Compressed air reaches a weighing machine on its fixed base and goes on by a soft hose to a vibrator. This part is the fixed point between the two.

- Air: 6 bar, 25 litres a minute.
- It stands for good on a shelf of stainless steel 304, the datum for heights.
- The plant's G1/8 male fitting comes in level from one side, with its axis 14 up.
- A G1/8 push-in fitting for the hose, 13 across flats, stands on top and points straight up. Its thread is 6 long.
- Both fittings seal on the face round their thread, over 12 mm diameter.
- Plugging and pulling must not turn or shift the part.
- Wet wiping, 60 a year.

Two threaded ports at right angles and a weldable foot call for a small solid block. I saw a 19.05 slice from 31.75 square bar of 304. Both ports then lie on drawn faces, which are smooth enough to seal on as they come, and the sawn faces carry nothing. No milling is needed.

Each port is tapped G1/8, 9 deep. A 5 mm bore goes on from each, and the two meet 14 above the foot. The upright port stands 22.2 from the side port's face, so the side thread, with its drilled run-out, ends well before the upright axis.

Across the slice, 4.7 mm of steel remains beside the thread, far more than 6 bar asks for. Below the ports 9 mm stay solid, so the weld round the foot can't break into the air passage.

The model, in build123d:

```python
"""Air block."""

from build123d import *

G18, G12 = 9.73, 20.96  # G1/8 and G1/2 pipe threads
PITCH = {3: 0.5, 4: 0.7, 5: 0.8, 6: 1, 8: 1.25, 10: 1.5, 12: 1.5, 20: 1.5, G18: 0.907, G12: 1.814}
TAP_DRILL = {3: 2.5, 4: 3.3, 5: 4.2, 6: 5, 8: 6.8, 10: 8.5, 12: 10.5, G18: 8.8}
DRILL_POINT = 0.3
RUN_OUT = 3
AIR_BLOCK = (31.75, 19.05, 31.75)
AIR_PORT_Z = 14
AIR_THREAD = 9
AIR_BORE = 5
AIR_PORT_X = AIR_BLOCK[1] / 2 - AIR_BLOCK[0]
ON = (Align.CENTER, Align.CENTER, Align.MIN)
UNDER = (Align.CENTER, Align.CENTER, Align.MAX)
CUT = Mode.SUBTRACT
BACKWARD = Rot(0, -90, 0)
AIR_PORTS = [(Pos(0, 0, AIR_BLOCK[2]), AIR_BLOCK[2] - AIR_PORT_Z + AIR_BORE / 2 + 0.5), (Pos(AIR_PORT_X, 0, AIR_PORT_Z) * BACKWARD, -AIR_PORT_X)]  # mouth, depth of the bore


def outline(*points):
    """A polygon; a third number rounds that corner."""
    flat = [p[:2] for p in points]
    if sum(a[0] * b[1] - b[0] * a[1] for a, b in zip(flat, flat[1:] + flat[:1])) < 0:
        flat.reverse()
    with BuildSketch() as section:
        Polygon(*flat, align=None)
        for x, y, radius in (p for p in points if len(p) == 3):
            fillet(section.vertices().sort_by_distance((x, y, 0))[0], radius)
    return section.sketch


def drilled(d, depth):
    """The room of a blind hole under z = 0, with the drill's point."""
    with BuildPart() as part:
        with BuildSketch(Plane.XZ):
            add(outline((0, 0), (d / 2, 0), (d / 2, -depth), (0, -depth - DRILL_POINT * d)))
        revolve(axis=Axis.Z)
    return part.part


def tapped(size, depth):
    """The room of a blind thread under z = 0, and of its core hole."""
    with BuildPart() as part:
        Cylinder(size / 2, depth, align=UNDER)
        add(drilled(TAP_DRILL[size], depth + RUN_OUT * PITCH[size]))
    return part.part


length, width, height = AIR_BLOCK
with BuildPart() as part:
    with Locations((width / 2 - length / 2, 0)):
        Box(length, width, height, align=ON)
    for mouth, depth in AIR_PORTS:
        with Locations(mouth):
            add(tapped(G18, AIR_THREAD), mode=CUT)  # G1/8 port
            add(drilled(AIR_BORE, depth), mode=CUT)

result = part.part
```
